The pressure tube of a short double-acting cylinder that works inside a scrap grab's tine. Datum: the shoulder of the end cap, z toward the rod.

- **End cap:** spigot 79.7 mm, from z = 0 to 22; weldable steel, 95 mm outside.
- **Piston:** runs in an 80 mm H7 bore between z = 54 and 236.
- **Gland:** its outer seal sits in the same bore at z = 260 to 267. It screws in with M85 × 2, engaged up to z = 310, and its flange seats at z = 314.
- **Oil pipe:** 10 mm outside, 7 mm inside; enters from the side at z = 246.
- **Pressure:** 25 MPa peaks on either side of the piston; the rod is 40 mm.
- **Room:** plates 112 mm apart.
- **Service:** the gland is unscrewed for resealing, and its seal must survive refitting.
- **Volume:** 150 a year.

The wall, the seal's way in and the weld are what need settling. I turn the barrel from S355 cylinder tube with a 95 mm outside, which leaves 8.5 mm to the plates on each side. At 25 MPa the hoop stress in the plain bore is 147 MPa.

The fine bore ends at z = 273, 6 mm past the gland's seal. From there a taper of about 17° opens to the thread's 83 mm core, so the seal is squeezed in gradually and not cut. The thread's relief is the thinnest ring, 85.5 mm inside. It lies beyond the seal and carries only the gland's pull: 94 kN on 1,347 mm² is 70 MPa.

At the cap end a bevel from 82 to 95 mm, 4 mm long, makes one side of a full groove weld. The pipe has a socket 10.2 mm wide and 4 mm deep, with a 7 mm hole through to the bore. The piston stops short of that hole in service, but its seal crosses it whenever the rod is fitted or drawn out, and a sharp edge there can cut that seal. So the hole's edge in the bore is rounded to 0.5 mm, and polished before the piston goes in.

The model, in CadQuery:

```python
"""Barrel. Here z counts from the cylinder's base pin: the end cap's shoulder, z = 0 in the brief, is at 126."""

from math import radians, tan
import cadquery as cq

BORE = 80
BARREL_D = 95
BARREL_START = 126
BARREL_END = 440
ROOT_LAND = 1
BARREL_BEVEL = 4
BARREL_ROOT = BORE + 2 * ROOT_LAND
GLAND_THREAD, GLAND_PITCH, THREAD_START = 85, 2, 404
RELIEF_D, RELIEF_WIDTH = GLAND_THREAD + 0.5, 6
# Diameters, and places along the axis
BARREL_OUTSIDE = [
    (BARREL_ROOT, BARREL_START),
    (BARREL_D, BARREL_START + BARREL_BEVEL),
    (BARREL_D, BARREL_END - 1),
    (BARREL_D - 2, BARREL_END),
]
BARREL_INSIDE = [
    (BORE, BARREL_START),
    (BORE, THREAD_START - 5),
    (GLAND_THREAD - GLAND_PITCH, THREAD_START),
    (RELIEF_D, THREAD_START),
    (RELIEF_D, THREAD_START + RELIEF_WIDTH),
    (GLAND_THREAD, THREAD_START + RELIEF_WIDTH),
    (GLAND_THREAD, BARREL_END - 1),
    (GLAND_THREAD + 2, BARREL_END),
]
PIPE_D = 10
PIPE_WALL = 1.5
PIPE_END = 372
PIPE_SEAT, PIPE_DEPTH = PIPE_D + 0.2, 4
PIPE_MOUTH_R = 0.5  # in the bore, and polished: the piston's seal crosses this edge whenever the rod is fitted or drawn out

# Turned from the far side, which keeps the seam of the round faces away from the pipe's hole
barrel = (
    cq.Workplane("XZ")
    .polyline([(-d / 2, z) for d, z in [*BARREL_OUTSIDE, *reversed(BARREL_INSIDE)]])
    .close()
    .revolve(360, (0, 0), (0, 1))
)

# The pipe's seat, with the drill's point left at its bottom, and the hole on into the bore
seat_r = PIPE_SEAT / 2
hole_r = PIPE_D / 2 - PIPE_WALL
point_depth = PIPE_DEPTH + (seat_r - hole_r) / tan(radians(59))
pipe_hole = (
    cq.Workplane("XZ", origin=(BARREL_D / 2, 0, PIPE_END))
    .polyline([(2, 0), (2, seat_r), (-PIPE_DEPTH, seat_r), (-point_depth, hole_r), (-10, hole_r), (-10, 0)])
    .close()
    .revolve(360, (0, 0), (1, 0))
)

result = (
    barrel.cut(pipe_hole)
    .edges(cq.selectors.BoxSelector((BORE / 2 - 1, -1, PIPE_END - 1), (BORE / 2 + 0.5, 1, PIPE_END + 1)))
    .fillet(PIPE_MOUTH_R)
)
```
